- Job: left side member of a wall-mounted towel shelf. It carries rods, rail and front bar back to a wall support.
- Datum: wall plane and the arm's level axis; distances are from the wall.
- Support spigot: 13.4 mm diameter to 14 mm, tapering to 9.9 at 26, straight to 35.5, then a nose down to 6 at 39. It may sit 0.5 mm to either side.
- M4 × 5 cone-point screw from below at 31.2 mm; its cone reaches 1.65 mm into a notch across the spigot at 31 mm, draws the arm toward the wall and clamps the spigot.
- Cover: 16.15 mm bore from 9 to 14 mm, with a lip against the arm's end at 9.
- Three 9 mm rods enter the inner side at 63, 123 and 183 mm; one 9 mm rail leg enters from below at 153. All end 2 mm from the axis.
- Front tube: 16 mm outside, end face at 201 mm, bored 13.3 × 10 deep. The seam must be flush.
- Load: 73.5 N down at 153 mm.
- Steamy bathroom, bright chrome look; 20,000 a year.

The arm needs a thread, a deep socket and a flush 16 mm outside, so I start from thick free-cutting brass tube, C360, 16 mm with a 9 mm bore. It is sawn, turned, milled and drilled, then chrome plated with the rack.

The socket has two oblong steps: 13.5 high × 14.4 wide to 27 mm, then 10 × 10.9 to 38 mm. That gives 0.1 mm of play in height, where the spigot bears, and 1 mm in width for its sideways error. The nose runs on into the bore. Under the second step 3 mm of wall remains for the M4 thread, about four turns.

Rod and rail holes are 9.1 mm and break into the bore, so the hollow can vent while the joints are heated. The 3.5 mm wall gives each tube a lap instead of a butt joint.

At the front I turn a dowel 13.2 mm in diameter and 9 mm long. It leaves 0.05 mm a side for braze and stops 1 mm short of the seat's floor, so the outer faces meet.

The part in OpenSCAD (millimetres):

```openscad
// Left arm. Its level axis is drawn along z, with the wall at z = 0, y up and the rods toward +x.

$fn = 96;

FRONT_AT = 243;
FRAME_D = 16;
ROD_D = 9;  // shelf rods and rail
ROD_COUNT = 3;
ROD_PITCH = 60;
RODS_AT = [for (n = [ROD_COUNT:-1:1]) FRONT_AT - ROD_PITCH * n];
RAIL_AT = FRONT_AT - 1.5 * ROD_PITCH;
ARM_BORE = 9;
LAP_PLAY = 0.1;
ROD_HOLE = ROD_D + LAP_PLAY;
ROD_SHORT = 2;  // rods and rail end this far from an arm's axis, and vent into its bore
ROD_HOLE_END = ROD_SHORT - 0.5;
DRILL_POINT = ROD_HOLE / 2 / tan(118 / 2);
BOW_LEG = 42;
JOINT_AT = FRONT_AT - BOW_LEG;
BOW_SEAT_D = 13.3;  // bored after bending, one leg at a time, held by its outside
BOW_SEAT_DEPTH = 10;
DOWEL_D = BOW_SEAT_D - LAP_PLAY;
DOWEL_LENGTH = BOW_SEAT_DEPTH - 1;
DOWEL_END_AT = JOINT_AT + DOWEL_LENGTH;
CHAMFER = 0.5;
ARM_AT = 9;
SLIDE_PLAY = 0.1;
SIDE_PLAY = 1;
SOCKET_HEIGHT = 13.5;
SOCKET_END_AT = 27;
POCKET_HEIGHT = 10;
POCKET_END_AT = 38;
ROOT_D = SOCKET_HEIGHT - SLIDE_PLAY;
TIP_D = POCKET_HEIGHT - SLIDE_PLAY;
SOCKET_WIDTH = ROOT_D + SIDE_PLAY;
POCKET_WIDTH = TIP_D + SIDE_PLAY;
NOTCH_AT = 31;
SET_D = 4;
SET_OFFSET = 0.2;
SET_AT = NOTCH_AT + SET_OFFSET;
inward = 1;
eps = 0.01;

module drill() {
    rotate_extrude()
        polygon([[0, -DRILL_POINT], [ROD_HOLE / 2, 0], [ROD_HOLE / 2, FRAME_D], [0, FRAME_D]]);
}

module slot(width, height) {
    hull()
        for (side = [-1, 1])
            translate([side * (width - height) / 2, 0])
                circle(d = height);
}

module arm() {
    rotate_extrude()
        polygon([
            [ARM_BORE / 2, ARM_AT], [FRAME_D / 2, ARM_AT], [FRAME_D / 2, JOINT_AT], [DOWEL_D / 2, JOINT_AT],
            [DOWEL_D / 2, DOWEL_END_AT - CHAMFER], [DOWEL_D / 2 - CHAMFER, DOWEL_END_AT],
            [ARM_BORE / 2, DOWEL_END_AT]
        ]);
}

difference() {
    arm();

    // socket for the spigot's root
    translate([0, 0, ARM_AT - eps])
        linear_extrude(SOCKET_END_AT - ARM_AT + eps)
            slot(SOCKET_WIDTH, SOCKET_HEIGHT);

    // pocket for its tip
    translate([0, 0, SOCKET_END_AT - eps])
        linear_extrude(POCKET_END_AT - SOCKET_END_AT + eps)
            slot(POCKET_WIDTH, POCKET_HEIGHT);

    // drilled into the bore
    for (at = RODS_AT)
        translate([inward * ROD_HOLE_END, 0, at])
            rotate([0, inward * 90, 0])
                drill();
    translate([0, -ROD_HOLE_END, RAIL_AT])
        rotate([90, 0, 0])
            drill();

    // M4 thread in the underside
    translate([0, 0, SET_AT])
        rotate([90, 0, 0])
            cylinder(d = SET_D, h = FRAME_D);
}
```
